Needed: the passive half of a toy dinosaur's lower jaw. The left half is driven and takes this one along. Measure from the hinge axis and the middle plane: x toward the tail, y up, z outward to the right.

- At the hinge it turns on a round plastic sleeve, 6.8 mm across at z 14.2 and 6.9 mm at z 19.4. The sleeve rocks in a different rhythm, so the two must run freely.
- The sleeve is pushed in from outside, after the jaw. Its plate then covers the hinge from z 19.4 outward.
- The left half has a slot at the chin, 3.5 x 2.0 mm, centred at (-27.9, -4.9) and straight for 3 mm. The joint must carry the 40 degree swing across without a rattle, and come apart by hand.
- The body reaches out to z 14 behind the mouth.
- Keep the weight down.

All the drive comes across the chin, so that joint has to be free of play, yet a flat plug that is tight all over is hard to push in. The plug measures 3.46 x 1.96 mm and slides. One crush rib above and one below, 0.5 mm wide, bring it to 2.08 mm in the 2.0 mm slot.

At the hinge there is no lever, only a bearing. Its bore is 7.0 mm at the inner end and opens slightly outward, as the sleeve does, which leaves about 0.2 mm of play. The ring is open to the rear with a 6.2 mm gap. That is narrower than the sleeve, so the jaw cannot slip off it. The cheek ends at z 19.3, and the sleeve's plate keeps it from moving outward.

The rest is an ABS shell with 1 mm walls, 0.4 mm clear of the body. Only the chin is stouter. Below its core it is solid to back the plug, about 4 mm high and up to 6.9 mm deep. That lump weighs nearly 0.4 g, and a sink mark must be expected there.

The part in CadQuery (millimetres):

```python
"""Right jaw. It is drawn with z outward and mirrored at the end: in the finished solid the cheek lies at negative z, and the plug points to positive z."""

import math
import cadquery as cq

WALL, STOUT_WALL = 1.0, 1.2  # the shell; the chin's front, before its core
CORE_DRAFT = 0.6  # degrees, on ribs, bosses and cores
PRESS = 0.08  # interference over the plug's crush ribs
PLAY = 0.2
SLIP = 0.04
CRUSH_RIB = (0.5, 1.6)  # width, length; only the width is used here, as the ribs run the plug's whole length
LEAD_IN = 0.3  # chamfers
SMALL_RADIUS = 0.4
SLEEVE_D = 6.8
JAW = [(-34, -7), (-10, -6.5), (1.2, -7, 4), (3.5, -2.5, 2), (3.4, 7.4, 1.6), (-4.8, 7.6, 1.6), (-11.2, -1.7, 0.6), (-12.6, -1.7, 0.6), (-13.4, 0), (-34, 0.2)]
JAW_Z, JAW_INSIDE = 19.3, 14.4
JAW_PLAN = [(-32.6, -2), (8, -2), (8, JAW_Z), (-11, JAW_Z, 50), (-29.6, 15.8, 2), (-32.1, 8, 30)]  # x, z
CHIN_LEAN = 1.2  # the front's lower edge lies so much further back
MOUTH = [(-25, -3), (20, -3), (20, JAW_INSIDE), (-12, JAW_INSIDE), (-25.3, 11.6)]  # x, z
CHIN_SLOT, CHIN_SLOT_Y, CHIN_SLOT_Z, CHIN_PLUG = (-29.6, -26.1, 2), (-5.9, -2.9), 14, 3
JAW_FORK_GAP = 6.2


def polar(radius, angle, about=(0, 0)):
    return about[0] + radius * math.cos(math.radians(angle)), about[1] + radius * math.sin(math.radians(angle))


def bearing(a, b):
    """The direction from a to b, in degrees."""
    return math.degrees(math.atan2(b[1] - a[1], b[0] - a[0]))


def rectangle(x0, y0, x1, y1):
    return [(x0, y0), (x1, y0), (x1, y1), (x0, y1)]


def inset(corners, by):
    """The outline moved inward, as the inside of a wall."""
    moved = []
    for before, corner, after in zip(corners[-1:] + corners[:-1], corners, corners[1:] + corners[:1]):
        bend = (bearing(corner, after) - bearing(before, corner) + 180) % 360 - 180
        point = polar(by / math.cos(math.radians(bend / 2)), bearing(before, corner) + bend / 2 + 90, corner)
        moved.append((*point, *(max(r - math.copysign(1, bend) * by, 0.25) for r in corner[2:])))
    return moved


def outline(corners):
    sketch = cq.Sketch().polygon([c[:2] for c in corners + corners[:1]])
    for x, y, radius in (c for c in corners if len(c) == 3):
        sketch = sketch.reset().vertices(cq.selectors.NearestToPointSelector((x, y, 0))).fillet(radius)
    return sketch.reset()


def prism(corners, z0, z1, draft=CORE_DRAFT):
    """An outline at z0, carried to z1 and narrowing on the way by its draft."""
    base = cq.Workplane("XY", origin=(0, 0, z0))
    if not draft:
        return base.placeSketch(outline(corners)).extrude(z1 - z0)
    end = outline(inset(corners, abs(z1 - z0) * math.tan(math.radians(draft))))
    return base.placeSketch(outline(corners), end.moved(cq.Location(cq.Vector(0, 0, z1 - z0)))).loft(ruled=True)


def taper(length, draft=CORE_DRAFT):
    """What a diameter loses to draft."""
    return 2 * abs(length) * math.tan(math.radians(draft))


def boss(d, root, tip):
    """A drafted post or core, d across at its tip."""
    return (
        cq.Workplane("XZ")
        .polyline([(0, root), ((d + taper(tip - root)) / 2, root), (d / 2, tip), (0, tip)])
        .close()
        .revolve(360, (0, 0, 0), (0, 1, 0))
    )


def plug(corners, length):
    """A flat tongue with a lead-in, which reaches over the middle plane."""
    return prism(corners, 0, LEAD_IN - length, 0).union(prism(corners, LEAD_IN - length, -length, 30))


def plug_rib(x, y0, y1):
    """The outline of a crush rib between a flat plug and its slot."""
    return rectangle(x - CRUSH_RIB[0] / 2, y0, x + CRUSH_RIB[0] / 2, y1)


def rim_edges(part, chosen):
    """The edges round the patch of chosen faces."""
    edges = [edge for face in part.faces().vals() if chosen(face) for edge in face.Edges()]
    return [edge for edge in edges if sum(edge.isSame(other) for other in edges) == 1]


def jaw_plan(wall=0.0):
    """The jaw as seen from above, leaning back toward the chin's lower edge."""
    low, high = JAW[0][1] - 1, JAW[4][1] + 1
    lean = CHIN_LEAN / (JAW[-1][1] - JAW[0][1])
    lower, upper = (
        outline([(x + (JAW[-1][1] - y) * lean, *rest) for x, *rest in inset(JAW_PLAN, wall)])
        for y in (low, high)
    )
    return (
        cq.Workplane("XZ", origin=(0, low, 0))
        .placeSketch(lower, upper.moved(cq.Location(cq.Vector(0, 0, low - high))))
        .loft(ruled=True)
    )


def chin_slot(y, grow=0.0):
    return rectangle(CHIN_SLOT[0] - grow / 2, y - grow / 2, CHIN_SLOT[1] + grow / 2, y + CHIN_SLOT[2] + grow / 2)


def chin_core(slot, start):
    return prism(slot, start, CHIN_SLOT_Z).intersect(jaw_plan(STOUT_WALL))


def jaw_half(hub_d):
    half = prism(JAW, 0, JAW_Z + 1).intersect(jaw_plan())
    rim = [edge for edge in rim_edges(half, lambda face: face.normalAt().z > 0.025) if edge.Center().z > LEAD_IN]
    half = half.newObject(rim).fillet(SMALL_RADIUS)
    mouth = cq.Workplane("XZ").polyline(MOUTH).close().extrude(10, both=True)
    hollow = (
        prism(inset([c[:2] for c in JAW], WALL + taper(MOUTH[-1][1]) / 2), MOUTH[-1][1] - 1, JAW_Z)
        .intersect(jaw_plan(WALL))
        .cut(prism(rectangle(JAW[0][0] - 1, -10, MOUTH[0][0] + LEAD_IN, 10), 0, JAW_Z, 0))
        .cut(boss(hub_d, JAW_Z, JAW_INSIDE - 1))
    )
    slot = rectangle(JAW[0][0], CHIN_SLOT_Y[1], CHIN_SLOT[1], CHIN_SLOT_Y[1] + CHIN_SLOT[2])
    return half.cut(mouth).cut(hollow).cut(chin_core(slot, 0))


def jaw_fork():
    return rectangle(0, -JAW_FORK_GAP / 2, SLEEVE_D, JAW_FORK_GAP / 2)


jaw = (
    jaw_half(SLEEVE_D + PLAY + 2 * WALL)
    .cut(boss(SLEEVE_D + PLAY, JAW_Z, JAW_INSIDE))
    .cut(prism(jaw_fork(), JAW_Z, JAW_INSIDE))
    # the plug slides in, and grips by a crush rib above and below
    .union(plug(chin_slot(CHIN_SLOT_Y[0], -SLIP), CHIN_PLUG))
    .union(plug(plug_rib(sum(CHIN_SLOT[:2]) / 2, CHIN_SLOT_Y[0] - PRESS / 2, CHIN_SLOT_Y[0] + CHIN_SLOT[2] + PRESS / 2), CHIN_PLUG))
    .mirror("XY")
)

result = jaw
```
